Between the elbow of a robot and its rolling forearm sits a bare reducer, which needs a cover that also takes the heads of its fixing screws. Heights count from the elbow's face. The reducer's flange is 146 mm across and 24 high, with eight M6 screws on a 134 circle, the first at 22.5°; its nose is 110 across and ends at 50. The forearm, 154 across like the elbow, turns from 58 upward. A 6 mm gauge blade must bridge to a slot in the forearm's rim at 0°. The joint sees up to 1,030 N m of tilting and 203 N m of twist. 1,200 a year, in a dusty hall.

The screws must clamp the reducer and nothing else. So an 8 mm web lies on the flange, while the skirt around it stops 0.5 mm short of the elbow. If both touched, the skirt would steal clamping force.

Tilting pulls 4 × 1,030 / (8 × 0.134) = 3.8 kN on the worst screw, and twist needs 2.5 kN for friction. Together that is 144 MPa under an M6 head, which 6061-T6 bears; the preload should stay below about 11 kN.

The outside is 154 mm, flush with both neighbours, and ends at 56, 2 mm short of the turning forearm. The front bore of 147 clears the screw heads, which reach 144 across. The web's bore of 111 leaves 0.5 mm round the nose. A slot 6 wide and 3 deep in the front rim takes the blade.

It is turned from thick tube, which saves boring out a solid bar, then drilled, slotted and painted on the outside alone. The web's two faces, the bores and the slot are masked. Paint under the screw heads or on the flange would creep and cost preload; the skirt has only 0.1 mm of room round the flange, and a painted slot would not take the 6 mm blade.

The model, in FreeCAD:

```python
"""Collar."""

import math
import FreeCAD as App
import Part
from FreeCAD import Vector

LEAD = 0.5  # lead-in chamfer of seats and spigots
CLEARANCE = {3: 3.4, 4: 4.5, 5: 5.5, 6: 6.6, 8: 9, 10: 11, 12: 13.5}
ZERO_SLOT = (6, 3)
RV4_OUTER, RV4_FLANGE, RV4_NOSE = 146, 24, 110
RV4_CASE_SCREWS = (8, 134, 6)  # count, circle, size
NOSE_R = 77
COLLAR_LONG, COLLAR_WEB, COLLAR_RELIEF = 56, 8, 0.5  # the skirt stays off the elbow, so that the screws clamp the reducer alone


def polar(radius, degrees):
    return radius * math.cos(math.radians(degrees)), radius * math.sin(math.radians(degrees))


def ring(count, circle, start=0):
    return [polar(circle / 2, start + 360 * k / count) for k in range(count)]


def turned(profile):
    """Revolves a half section of (radius, height) about the z axis."""
    points = [Vector(r, 0, z) for r, z in profile]
    section = Part.Face(Part.makePolygon(points + points[:1]))
    return section.revolve(Vector(0, 0, 0), Vector(0, 0, 1), 360)


web_top = RV4_FLANGE + COLLAR_WEB
seat_r = (RV4_OUTER + 0.2) / 2
nose_r = (RV4_NOSE + 1) / 2
skirt_r = (RV4_OUTER + 1) / 2

collar = turned([
    (NOSE_R - LEAD, COLLAR_RELIEF),
    (NOSE_R, COLLAR_RELIEF + LEAD),
    (NOSE_R, COLLAR_LONG - LEAD),
    (NOSE_R - LEAD, COLLAR_LONG),
    (skirt_r + LEAD, COLLAR_LONG),
    (skirt_r, COLLAR_LONG - LEAD),
    (skirt_r, web_top),
    (nose_r, web_top),
    (nose_r, RV4_FLANGE),
    (seat_r, RV4_FLANGE),
    (seat_r, COLLAR_RELIEF + LEAD),
    (seat_r + LEAD, COLLAR_RELIEF),
])

# M6 clearance
count, circle, size = RV4_CASE_SCREWS
cuts = [Part.makeCylinder(CLEARANCE[size] / 2, COLLAR_WEB + 2, Vector(x, y, RV4_FLANGE - 1))
        for x, y in ring(count, circle, 180 / count)]

# zero slot
wide, deep = ZERO_SLOT
cuts.append(Part.makeBox(12, wide, deep + 1, Vector(NOSE_R - 8, -wide / 2, COLLAR_LONG - deep)))

result = collar.cut(cuts)
Part.show(result)
```
